A patrol robot shows a soft blue glow from a slot in its waist, front and rear. LEDs shine through an opening in the slot's back wall, and this part must spread their light. The datum is the corner where the slot's back wall and floor would meet, at mid-width.

- The back wall is upright. The floor falls outward by 3°. A 20 mm radius joins them.
- The roof is 45 mm up. At mid-width the floor is flat for about 35 mm before it curves down. Toward the sides the round body cuts it shorter: its edge is 29 mm out at 120 mm off the middle and 21 mm out at 132 mm, and the last 5 mm or so before that edge are rounded off.
- LED opening: 150 mm wide, from 23 to 37 mm up.
- Two floor sensors look out through the back wall and roof. Each needs a free field from 89 to 127 mm off the middle, from 28 mm up to the roof.
- It is bonded in from the front, and has no other fixing.
- Seen from close by; indoors; 100 a year.

The light should fill the slot, not show as a row of dots, so one sheet covers the back wall and runs on along the floor. Blue opal acrylic, 2 mm thick, gives the colour and the spread together. It is cut flat and bent hot over a form, since the shape has only one bend.

The bend's inside radius is 17.9 mm. With the 2 mm sheet the outside is 19.9 mm, which nests in the slot's 20 mm corner with 0.1 mm for the adhesive. The floor part falls by the same 3° and ends 33 mm out, which at mid-width is before the slot's edge curves away.

The sheet is 264 mm wide and rises to 41 mm, 4 mm above the LED opening and 4 mm below the roof. Both upper corners are cut away from 89 mm outward and from 27.5 mm up, so nothing blue lies in front of the floor sensors. The front corners are cut off by 30 mm along the front edge and 20 mm back, so the sheet ends 21 mm out at 120 mm off the middle and 13 mm out at its sides. That is 8 mm short of the body's edge, and behind its rounding. With only 12 mm cut off each way, the corners would stand up to 3.5 mm out of the round body, where they could catch a leg or a cloth.

The part in CadQuery (millimetres):

```python
"""Light diffuser. Lines the back and the floor of a waist slot."""

from math import cos, radians, sin, tan
import cadquery as cq

BOND = 0.1
SLOT_FLOOR = 451
SLOT_ROOF = 496
SLOT_ROUND = 20
SLOT_DRAFT = 3
SIDES = (-1, 1)
SHEET = 2
FLOOR_SENSOR = (36, 11, 42)
FLOOR_SENSOR_X = 108
FLOOR_SENSOR_Z = 485

DIFFUSER_W, DIFFUSER_LIP, DIFFUSER_R = 264, 32, SLOT_ROUND - SHEET - BOND
DIFFUSER_CUT = (30, 20)  # off each front corner: along the front edge, and back from it


def heel(gap):
    """Corner in xz of the lines that run at this gap from the slot's back and floor."""
    return (gap, gap * tan(radians(45 - SLOT_DRAFT / 2)))


DIFFUSER_HEEL = heel(SHEET / 2 + BOND)
DIFFUSER_TOP = SLOT_ROOF - SLOT_FLOOR - 4
DIFFUSER_TIP = (DIFFUSER_HEEL[0] + DIFFUSER_LIP, DIFFUSER_HEEL[1] - DIFFUSER_LIP * tan(radians(SLOT_DRAFT)))

outer, inner = heel(BOND), heel(BOND + SHEET)
dx, dz = SHEET / 2 * sin(radians(SLOT_DRAFT)), SHEET / 2 * cos(radians(SLOT_DRAFT))

diffuser = (
    cq.Workplane("XZ")
    .polyline([
        (outer[0], DIFFUSER_TOP),
        outer,
        (DIFFUSER_TIP[0] - dx, DIFFUSER_TIP[1] - dz),
        (DIFFUSER_TIP[0] + dx, DIFFUSER_TIP[1] + dz),
        inner,
        (inner[0], DIFFUSER_TOP),
    ])
    .close()
    .extrude(DIFFUSER_W / 2, both=True)
    # the inside of the bend first: the outer round is deeper than the sheet
    .edges("|Y").edges(cq.selectors.NearestToPointSelector((inner[0], 0, inner[1])))
    .fillet(DIFFUSER_R)
    .edges("|Y").edges(cq.selectors.NearestToPointSelector((outer[0], 0, outer[1])))
    .fillet(DIFFUSER_R + SHEET)
)

(along, back), tip, half = DIFFUSER_CUT, DIFFUSER_TIP[0], DIFFUSER_W / 2
# its slanting sides cut the front corners, and run on past the sheet
outline = (
    cq.Workplane("XY")
    .polyline([
        (tip - 2 * back, -half - along),
        (tip + back, 2 * along - half),
        (tip + back, half - 2 * along),
        (tip - 2 * back, half + along),
    ])
    .close()
    .extrude(SLOT_ROOF - SLOT_FLOOR, both=True)
)
diffuser = diffuser.intersect(outline)

notches = (
    cq.Workplane("XY", origin=(0, 0, FLOOR_SENSOR_Z - SLOT_FLOOR + 5))
    .pushPoints([(0, side * (FLOOR_SENSOR_X + 10)) for side in SIDES])
    .box(10, FLOOR_SENSOR[0] + 22, FLOOR_SENSOR[1] + 12)
)

result = diffuser.cut(notches)
```
